In our aspirator's regulator this part feels the bottle's vacuum and shuts off the line once there is enough. Room air acts above it, bottle air below, but inside the seat the supply's vacuum, up to 1 bar below the room.

Datum is the valve body's top face. The rim lies in a recess 30.8 mm across and 1.6 mm deep, round a 27 mm chamber, and a flat plate on the datum clamps it. The seat is a ring of 6 to 8 mm diameter, 6 mm below the datum. Open, the part rests against the plate and leaves 1.5 mm to the seat.

A steel stem pulls it up. The stem's head, 8 mm across, lies 1.2 to 2.7 mm below the datum when open; its 4 mm shank leaves upward. At the seat the spring pulls with 14.5 N. The valve must shut with the bottle 400 to 700 mbar below the room, and bear 1 bar.

The air is filtered and at room temperature. Yearly need: 3,000.

The effective area decides when the valve shuts. A fold centred on 20 mm diameter gives 314 mm², and 14.5 N/314 mm² = 46 kPa, or 460 mbar. The rubber's own stiffness adds to that. I expect about 600 mbar, an estimate to be tested. That holds for a supply hardly deeper than the bottle. A deeper one helps to shut the valve, as it pulls on about 38 mm² inside the seat. 600 mbar on 314 mm² is 18.8 N, so at full vacuum the valve shuts at (18.8 N - 0.1 MPa x 38 mm²)/276 mm² = 54 kPa, or 540 mbar. Both lie within 400 to 700 mbar.

The fold is about 0.8 mm thick and rolls through the 1.5 mm stroke, where a flat web would have to stretch. The middle is a pad 13 mm across, whose flat face covers the 8 mm seat with 2 mm to spare all round. It is 4.5 mm thick, so its face hangs 1.5 mm above the seat when open.

The part is FKM, compression moulded over the stem. The head is buried, with 1.2 mm of rubber above and 1.8 mm below, so it cannot pull out without tearing the pad, and no hole needs a seal. It presses on the rubber with 14.5 N/38 mm² = 0.4 MPa.

The rim is 2 mm thick, and the recess squeezes it by 20%.

CAD program (build123d, mm):

```python
"""Diaphragm."""

from build123d import *

CUT, UP = Mode.SUBTRACT, (Align.CENTER, Align.CENTER, Align.MIN)
GROOVE_H = 1.6                                              # for rubber 2 thick
DIAPHRAGM_D, PAD_D, PAD_H = 30, 13, 4.5
STEM_D = 4
STEM_L = 30.5
STEM_HEAD = (8, 1.5)
STEM_SUNK = 1.2
STEM_SLOT = (1, 1.2)


def turned(*points, mode=Mode.ADD):
    """Revolves the outline (radius, height) about Z; a third number rounds that corner."""
    with BuildSketch(Plane.XZ) as outline:
        Polygon(*[p[:2] for p in points], align=None)
        for p in points:
            if len(p) > 2:
                fillet(outline.vertices().sort_by_distance((p[0], p[1], 0))[0], p[2])
    return revolve(outline.sketch, Axis.Z, mode=mode)


def make_valve_stem():
    with BuildPart() as stem:                               # M4 at its top, and a slot to hold it by while the nut is set
        head, r = STEM_HEAD[0] / 2, STEM_D / 2
        turned((0, -STEM_HEAD[1]), (head, -STEM_HEAD[1]), (head, 0), (r, 0), (r, STEM_L - 0.5), (r - 0.5, STEM_L), (0, STEM_L))
        with Locations((0, 0, STEM_L - STEM_SLOT[1])):
            Box(2 * STEM_D, *STEM_SLOT, align=UP, mode=CUT)
    return stem.part


with BuildPart() as diaphragm:                          # rim clamped, fold free, pad moulded over the stem's head
    rim, pad, low = DIAPHRAGM_D / 2, PAD_D / 2, -GROOVE_H - 0.2
    turned((0, -PAD_H), (pad, -PAD_H, 0.5), (pad + 0.1, -1.5), (pad + 1.3, -1.5, 0.5), (10, -3.4, 1.8), (12.3, -1.3), (13.4, -1.3), (13.5, low), (rim, low), (rim, 0.2),
           (13.5, 0.2), (13.4, -0.4), (12.2, -0.4), (10, -2.3, 1), (pad + 1.5, -0.6), (pad, -0.6), (pad - 0.2, 0), (0, 0))
    add(make_valve_stem().moved(Pos(0, 0, -STEM_SUNK)), mode=CUT)

result = diaphragm.part
```
